Machine units of 1,000 kg ride on a driverless carrier. They rest on two horizontal members, one toward each end of the vehicle. This is one of those members; the datum is its middle.

- The load's bearing strip is 80 mm wide and lies along the top, which must be flat and 1,058 mm above the floor.
- The load is located in two 16 mm holes in the top, at −250 and +250 mm.
- Two posts carry the member. They are centred at −368 and +368 mm, 80 mm wide along it and 100 mm deep across it, with their tops at 958 mm.
- Proof load: 5.4 kN, at worst all in the middle.
- Braking puts 375 N sideways on each locating pin.
- Any open ends get separate caps. 200 a year.

The space between posts and load is 100 mm high, and the posts are 100 mm deep, which points to a square tube of 100 mm. Its corners are rounded by 8 mm, so the top has a flat of 84 mm for the 80 mm strip.

With a 4 mm wall, 5.4 kN in the middle of the 736 mm span gives 0.99 kN m and about 22 MPa, far below the 235 MPa yield of S235. The wall also holds the pins: 375 N on 16 × 4 mm is 6 MPa. No bushes are needed, and the two holes are simply drilled through the top wall.

The tube is sawn to 816 mm, so its ends are flush with the outer faces of the posts. It is then welded to them and painted with them. The underside has a 6 mm hole in the middle.

The part in OpenSCAD (millimetres):

```openscad
// Beam, drawn along z about its middle, with its top toward -y.

$fn = 96;

POST_X = 368;
POST_W = 80;
BEAM = 100;
STAND_WALL = 4;
BEAM_L = 2 * POST_X + POST_W;
LOAD_PIN_X = 250;  // holes in the beams' tops, for the pins that locate the load
LOAD_PIN_D = 16;
TUBE_WALL = 4;
VENT = 6;
eps = 0.01;

module rounded_rectangle(width, height, r) {
    offset(r = r)
        square([width - 2 * r, height - 2 * r], center = true);
}

// Rectangular hollow section along z, with a vent for welding in its +y face.
module tube(width, height, length, wall = TUBE_WALL, vent = true) {
    difference() {
        linear_extrude(height = length, center = true)
            difference() {
                rounded_rectangle(width, height, 2 * wall);
                rounded_rectangle(width - 2 * wall, height - 2 * wall, wall);
            }
        if (vent)
            translate([0, height / 2 + eps, 0])
                rotate([90, 0, 0])
                    cylinder(d = VENT, h = wall + 1 + eps);
    }
}

difference() {
    tube(BEAM, BEAM, BEAM_L, STAND_WALL);
    for (z = [-LOAD_PIN_X, LOAD_PIN_X])
        translate([0, -BEAM / 2 + STAND_WALL + 1, z])
            rotate([90, 0, 0])
                cylinder(d = LOAD_PIN_D, h = STAND_WALL + 1 + eps);
}
```
